This horizontal arm holds a small camera over the bed of a laser engraver. It slides front to rear through a block on an upright post and is locked there by a knob from the side. The block is 32 mm long, centred on the post, and its window takes a rod 20 mm high and 15 mm wide. The user must be able to set the lens anywhere from 25 to 350 mm in front of the post's centre. The camera is 32 × 11 × 7 mm, looks straight down, and is held by two M2 screws 24 mm apart; its body must not catch in the window as the arm is drawn out. Its 2.4 mm lead runs back along the arm. Both ends get a cap on two M2.5 screws. Indoor use, 20,000 a year.

Reach decides the length. With the camera 28 mm from the front end, a 397 mm arm puts the lens 369 mm ahead of the post and still leaves 16 mm inside the block.

It is a 6063-T6 extrusion of 20 × 15 mm. A slot along the underside, 5 mm wide at the mouth and 9 mm inside, holds the lead, which can be peeled out as far as a setting needs. A 7.6 mm round void above it saves weight. The camera sits in a pocket routed 7 mm deep, 34 × 12 mm, so its body is flush and only the lens stands out. The M2 holes pass through 3.9 mm of wall into the void.

Both ends are tapped M2.5 for caps. The arm weighs about 0.23 kg. Fully out, it sags some 0.03 mm under its own weight, which the picture will not show.

The part in CadQuery (millimetres):

```python
"""Boom. It stands on its front end: z runs from there to the rear end, and +x is the underside."""

import math
import cadquery as cq

BOTH = (-1, 1)
PITCH = {2: 0.4, 2.5: 0.45, 3: 0.5, 4: 0.7, 5: 0.8, 8: 0.75, 9: 0.5}  # ISO metric: coarse to M5, fine above
DRILL_POINT = 118
ROD = (20, 15)
ROD_R = 1.2
BOOM_L = 397
ROD_GROOVES, ROD_GROOVE = (-4.5, -1.5, 1.5, 4.5), (1, 0.4)
CAP_SCREWS = [(2, -4), (2, 4)]
CAMERA, CAMERA_AT, CAMERA_SCREWS, CAMERA_POCKET = (32, 11, 7), 28, (-12, 12), (34, 12, 3)


def turned(profile):
    """A solid of revolution about z from points (radius, z)."""
    return cq.Workplane("XZ").polyline(profile).close().revolve(360, (0, 0, 0), (0, 1, 0))


def point_length(d):
    return d / 2 / math.tan(math.radians(DRILL_POINT / 2))


def tap_drill_depth(m, depth):
    return depth + 2 * PITCH[m]


def tapped(m, depth):
    """A blind thread that goes down from z = 0, with its pilot hole."""
    core, floor = m - PITCH[m], tap_drill_depth(m, depth)
    return turned([(0, 0), (m / 2, 0), (m / 2, -depth), (core / 2, -depth), (core / 2, -floor), (0, -floor - point_length(core))])


ROD_SLOT = [(10, -2.5), (10, 2.5), (8.5, 2.5), (8.5, 4.5), (5.5, 4.5), (5.5, -4.5), (8.5, -4.5), (8.5, -2.5)]
ROD_VOID_X, ROD_VOID_D = -4.7, 7.6  # round, because the upright post is cut from the same extrusion, and there screws clamp across the void
CAP_THREAD = 7
CAMERA_FLOOR = ROD[0] / 2 - CAMERA[2]


def rod(length):
    return (
        cq.Workplane("XY")
        .box(*ROD, length, centered=(True, True, False))
        .edges("|Z")
        .fillet(ROD_R)
        .cut(cq.Workplane("XY").polyline(ROD_SLOT).close().extrude(length))
        .cut(cq.Workplane("XY").center(ROD_VOID_X, 0).circle(ROD_VOID_D / 2).extrude(length))
        .cut(
            cq.Workplane("XY")
            .pushPoints([(x, s * ROD[1] / 2) for x in ROD_GROOVES for s in BOTH])
            .rect(ROD_GROOVE[0], 2 * ROD_GROOVE[1])
            .extrude(length)
        )
    )


part = rod(BOOM_L)

rear_thread = tapped(2.5, CAP_THREAD)
front_thread = rear_thread.rotate((0, 0, 0), (1, 0, 0), 180)
for x, y in CAP_SCREWS:
    part = part.cut(front_thread.translate((x, y, 0))).cut(rear_thread.translate((x, y, BOOM_L)))

camera_seat = cq.Workplane("YZ", origin=(CAMERA_FLOOR, 0, CAMERA_AT))
part = part.cut(
    camera_seat.rect(CAMERA_POCKET[1], CAMERA_POCKET[0])
    .extrude(CAMERA[2])
    .edges("|X")
    .fillet(CAMERA_POCKET[2])
)
part = part.cut(camera_seat.pushPoints([(0, z) for z in CAMERA_SCREWS]).circle(2 / 2).extrude(-6))

result = part
```
